Two angular contact bearings hold a robot's ball screw without play. Their outer rings are kept apart by a land in the housing; this part keeps their inner rings apart.

- Bearings: 10 × 19 × 5, ground flush as a pair, mounted back to back; inner rings about Ø13.1 outside, with 0.3 chamfers. The housing's seats grip the outer rings lightly, which preloads the pair.
- Shaft: Ø10, turning at up to 3,000 rpm
- Housing land: 2 mm long nominally, bore 16. Its true length varies from housing to housing and can be measured.
- Inner and outer spacing must agree within 0.003 mm, or the preload is wrong
- A nut clamps both inner rings solid against this part, and the screw pushes or pulls on the pair with up to 450 N
- 200 a year, each for a known housing

No normal milling tolerance holds a land to 0.003 mm, so I let the land come out as it will and match this ring to it. It is turned and parted from C45 with some stock, then ground to the gauged length of one housing, nominally 2 mm. From then on the two stay together.

The bore is 10.1, so the ring slides over the shaft and seats by its faces alone. At Ø13 it supports the inner rings nearly to their edge, and stands 1.5 mm clear of the fixed land. Its faces keep about 45 mm² inside the chamfers, and the bearing rings' own chamfers leave about 35 mm² of that in contact. The 450 N doesn't add to the clamping here: back to back, one bearing or the other leads it from its inner ring through the balls to the fixed land. Even the whole of it would be only 13 MPa. The chamfers are just 0.1, to save face area on so thin a ring.

The model, in FreeCAD:

```python
"""Screw spacer. As long as the land of its own housing, within 0.003; the bearings are a flush-ground pair, which the seats' grip preloads."""

import FreeCAD as App
import Part
from FreeCAD import Vector

ANGULAR = dict(bore=10, od=19, w=5)
SPACER_D = 13
SPACER_PLAY = 0.1
DECK_Z = 284.5
DECK_TOP = 296.5


def outline(profile):
    """The corners, in the XZ plane, of a turned profile given as (diameter, z, chamfer)."""
    corners, points = [Vector(d / 2, 0, z) for d, z, _ in profile], []
    for k, corner in enumerate(corners):
        for other in (corners[k - 1], corners[(k + 1) % len(corners)]):
            points.append(corner + (other - corner).normalize() * profile[k][2])
    return points


def half_section(profile):
    points = outline(profile)
    return Part.Face(Part.makePolygon(points + points[:1]))


def tube_profile(od, bore, length, edge):
    return [(bore, 0, edge), (od, 0, edge), (od, length, edge), (bore, length, edge)]


def spacer_ring(bearing, od, length):
    """Between the inner rings of a pair, so that they are clamped solid and the balls take only the preload."""
    return tube_profile(od, bearing["bore"] + SPACER_PLAY, length, 0.1)


SCREW_SPACER = spacer_ring(ANGULAR, SPACER_D, DECK_TOP - DECK_Z - 2 * ANGULAR["w"])
profile = SCREW_SPACER

result = half_section(profile).revolve(Vector(0, 0, 0), Vector(0, 0, 1), 360)
Part.show(result)
```
